When a robot's control fails, this part catches the upper arm at both ends of its swing about the shoulder axis. It stands on a faced iron pad that reaches from 175 to 230 mm from that axis and is 120 mm wide, and it holds two bought buffers, each 50 mm across and 40 mm long with an M10 stud of 12 mm.

Each buffer must meet the arm's edge squarely, 33 mm above the pad, when the arm's centreline is about 58.5° from the pad's middle line; the edge there lies 95 mm off the centreline, 140 mm from the axis, and closes in by 4° toward the arm's tip. A hit brings 150 J and squeezes the buffer by 16 mm; 200 blocks are needed a year.

The mean force is 150 J / 16 mm = 9.4 kN, and I allow twice that at the peak. A solid block milled from C45 takes it without ribs or welds.

Seen from above it is a wedge. The arm's edge stands at 90 − 58.5 − 4 = 27.5° to the cross direction, so both flanks lean 27.5° and the buffers are hit squarely. At 59 mm high, the block backs the whole 50 mm of each buffer's foot. The M10 threads are 14 mm deep for studs of 12.

Three M12 screws hold it down. At 120 N m each clamps with about 50 kN; with friction of 0.15 the three resist 22 kN of straight push, more than the 19 kN peak. But the push passes 38 mm beside the screws' middle and turns the block with 0.7 kN m, of which their friction holds only about 0.4, so the screws alone don't hold it: the dowels must help. The screws' heads are sunk 32 mm, so ordinary 45 mm screws reach the pad.

Two hardened 10 mm dowels fix its place and keep it from turning. Even with no friction at all, neither bears more than 17 kN, and it takes about 50 kN to shear one. One has a round hole and the other a short slot, so their spacing needn't be exact.

CAD program (build123d, mm):

```python
"""Stop block. y runs along the shoulder axis, and x from that axis along the pad's middle line; the pad's face lies at y = 139."""

import math
from typing import NamedTuple
from build123d import *

class Holes(NamedTuple):
    """Equal holes along one axis, from the level of their mouth to the end of their full diameter."""

    axis: str
    spots: list
    mouth: float
    end: float
    d: float
    kind: str = "through"  # through, flat (a seat or counterbore), thread (blind), nut (tapped through), pin (reamed, blind), sunk (countersunk for a screw of size d)


class Buffer(NamedTuple):
    """A polyurethane buffer, bonded to a steel foot with a stud."""

    d: float
    length: float
    stud: int
    stud_length: float


def ring(count, circle, start=0, centre=(0, 0)):
    turns = [math.radians(start + 360 * k / count) for k in range(count)]
    return [(centre[0] + circle / 2 * math.cos(a), centre[1] + circle / 2 * math.sin(a)) for a in turns]


def polar(radius, angle, centre=(0, 0)):
    return ring(1, 2 * radius, angle, centre)[0]


def grid(us, vs):
    return [(u, v) for u in us for v in vs]


CENTRE = (0, 0)
PITCH = {3: 0.5, 4: 0.7, 5: 0.8, 6: 1, 8: 1.25, 10: 1.5, 12: 1.75, 16: 2, 32: 1.5}
TAP_DRILL = {3: 2.5, 4: 3.3, 5: 4.2, 6: 5, 8: 6.8, 10: 8.5, 12: 10.2, 16: 14, 32: 30.5}
CLEAR = {3: 3.4, 4: 4.5, 5: 5.5, 6: 6.6, 8: 9, 10: 11, 12: 13.5}
SEAT = {3: 6.5, 4: 8, 5: 10, 6: 11, 8: 15, 10: 18, 12: 20}
SUNK_HEAD = 2.24
DRILL_POINT = 140
DOWEL_FLOAT = 0.5
SHOULDER_BUFFER = Buffer(50, 40, 10, 12)
BLOCK_NOSE, BLOCK_BACK, BLOCK_TOP = 174, 228, 198
BLOCK_SEAT, BLOCK_SEAT_LEAN, BLOCK_SEAT_Y, BLOCK_SEAT_HALF = (190, 50), 27.5, 172, 26.5
BLOCK_SPOTS, BLOCK_PIN_SPOTS, BLOCK_HEADS = [(190, 0), *grid((212,), (-20, 20))], grid((214,), (-48, 48)), 166
BLOCK_STUD = Holes("X", [CENTRE], 0, SHOULDER_BUFFER.stud_length + 2, SHOULDER_BUFFER.stud, "thread")
BARREL_FAR = 139
BLOCK_SEATS = Holes("Y", BLOCK_SPOTS, BLOCK_TOP, BLOCK_HEADS, SEAT[12], "flat")
BLOCK_HOLES = Holes("Y", BLOCK_SPOTS, BLOCK_HEADS, BARREL_FAR, CLEAR[12])
BLOCK_PIN, BLOCK_SLOT = [Holes("Y", [spot], BARREL_FAR, BARREL_FAR + 13, 10, "pin") for spot in BLOCK_PIN_SPOTS]
WAY = {"X": Vector(1, 0, 0), "Y": Vector(0, 1, 0), "Z": Vector(0, 0, 1)}
CUT = Mode.SUBTRACT


def point(axis, spot, level):
    u, v = spot
    return Vector({"X": (level, u, v), "Y": (u, level, v), "Z": (u, v, level)}[axis])


def across(axis, level):
    """The sketch plane square to an axis; its x and y are the two other coordinates in their order."""
    return {"X": Plane.YZ.offset(level), "Y": Plane.XZ.offset(-level), "Z": Plane.XY.offset(level)}[axis]


def outline(*corners):
    """A polygon; a third number rounds that corner."""
    turn = sum(a[0] * b[1] - a[1] * b[0] for a, b in zip(corners, corners[1:] + corners[:1]))
    with BuildSketch() as shape:
        Polygon(*[c[:2] for c in (corners if turn > 0 else corners[::-1])], align=None)
        for u, v, radius in [c for c in corners if len(c) == 3]:
            fillet(shape.vertices().sort_by_distance((u, v, 0))[0], radius)
    return shape.sketch


def slot(start, end, width):
    with BuildSketch() as shape:
        SlotCenterPoint(((start[0] + end[0]) / 2, (start[1] + end[1]) / 2), end, width)
    return shape.sketch


def dowel_slot(pins, angle):
    """A slot as wide as its dowel, which only clocks the piece; a pilot or a second dowel centres it."""
    return slot(*[polar(side * DOWEL_FLOAT, angle, pins.spots[0]) for side in (-1, 1)], pins.d)


def prism(axis, sketch, start, end, draft=0, mode=Mode.ADD):
    """Extrudes a sketch, or a list of them, from one level to another, narrowing by the draft."""
    plane, height = across(axis, start), abs(end - start)
    faces = [face for one in (sketch if isinstance(sketch, list) else [sketch]) for face in one.faces()]
    solids = [Solid.extrude_taper(face, (0, 0, height), draft) if draft else Solid.extrude(face, (0, 0, height)) for face in faces]
    backward = (end - start) * plane.z_dir.dot(WAY[axis]) < 0
    add([plane.location * (solid.mirror(Plane.XY) if backward else solid) for solid in solids], mode=mode)


def revolved(axis, corners, spots):
    radial = WAY["Y" if axis == "X" else "X"]
    plane = Plane((0, 0, 0), x_dir=radial, z_dir=radial.cross(WAY[axis]))
    solid = Solid.revolve(plane * outline(*corners).face(), 360, Axis((0, 0, 0), WAY[axis]))
    return [Pos(point(axis, spot, 0)) * solid for spot in spots]


def drilled_to(holes):
    """Where the drill's full diameter ends in a blind hole."""
    spare = 3 * PITCH[holes.d] if holes.kind == "thread" else 1
    return holes.end + math.copysign(spare, holes.end - holes.mouth)


def pilot_drill(holes):
    return {"thread": TAP_DRILL.get(holes.d), "nut": TAP_DRILL.get(holes.d), "pin": round(holes.d) - 0.2, "sunk": CLEAR.get(holes.d)}.get(holes.kind, holes.d)


def drill(*patterns, place=Location()):
    tools = []
    for holes in patterns:
        way, r = math.copysign(1, holes.end - holes.mouth), holes.d / 2
        if holes.kind in ("thread", "pin"):
            core, bottom = pilot_drill(holes) / 2, drilled_to(holes)
            tip = bottom + way * core / math.tan(math.radians(DRILL_POINT / 2))
            corners = [(0, holes.mouth), (r, holes.mouth), (r, holes.end), (core, holes.end), (core, bottom), (0, tip)]
        elif holes.kind == "sunk":
            core, head = pilot_drill(holes) / 2, SUNK_HEAD * r
            corners = [(0, holes.mouth), (head, holes.mouth), (core, holes.mouth + way * (head - core)), (core, holes.end), (0, holes.end)]
        else:
            end = holes.end + (0 if holes.kind == "flat" else way * 0.3)
            corners = [(0, holes.mouth), (r, holes.mouth), (r, end), (0, end)]
        tools += revolved(holes.axis, corners, holes.spots)
    add([place * tool for tool in tools], mode=CUT)


def block_plan():
    """A wedge whose two flanks are the buffers' seats."""
    lean = math.tan(math.radians(BLOCK_SEAT_LEAN))
    u, v = polar(BLOCK_SEAT_HALF, 90 - BLOCK_SEAT_LEAN, BLOCK_SEAT)
    half = [(BLOCK_NOSE, BLOCK_SEAT[1] - (BLOCK_SEAT[0] - BLOCK_NOSE) / lean), (u, v), (BLOCK_BACK, v - (BLOCK_BACK - u) * lean)]
    return outline(*half, *[(u, -v) for u, v in half[::-1]])


def block_seat(side):
    """A buffer's seat; its x points into the block."""
    return Pos(BLOCK_SEAT[0], BLOCK_SEAT_Y, side * BLOCK_SEAT[1]) * Rot(0, side * BLOCK_SEAT_LEAN, 0)


with BuildPart() as block:
    prism("Y", block_plan(), BARREL_FAR, BLOCK_TOP)
    drill(BLOCK_SEATS, BLOCK_HOLES, BLOCK_PIN)
    prism("Y", dowel_slot(BLOCK_SLOT, 90), BLOCK_SLOT.mouth, BLOCK_SLOT.end, mode=CUT)
    for side in (-1, 1):
        drill(BLOCK_STUD, place=block_seat(side))

result = block.part
```
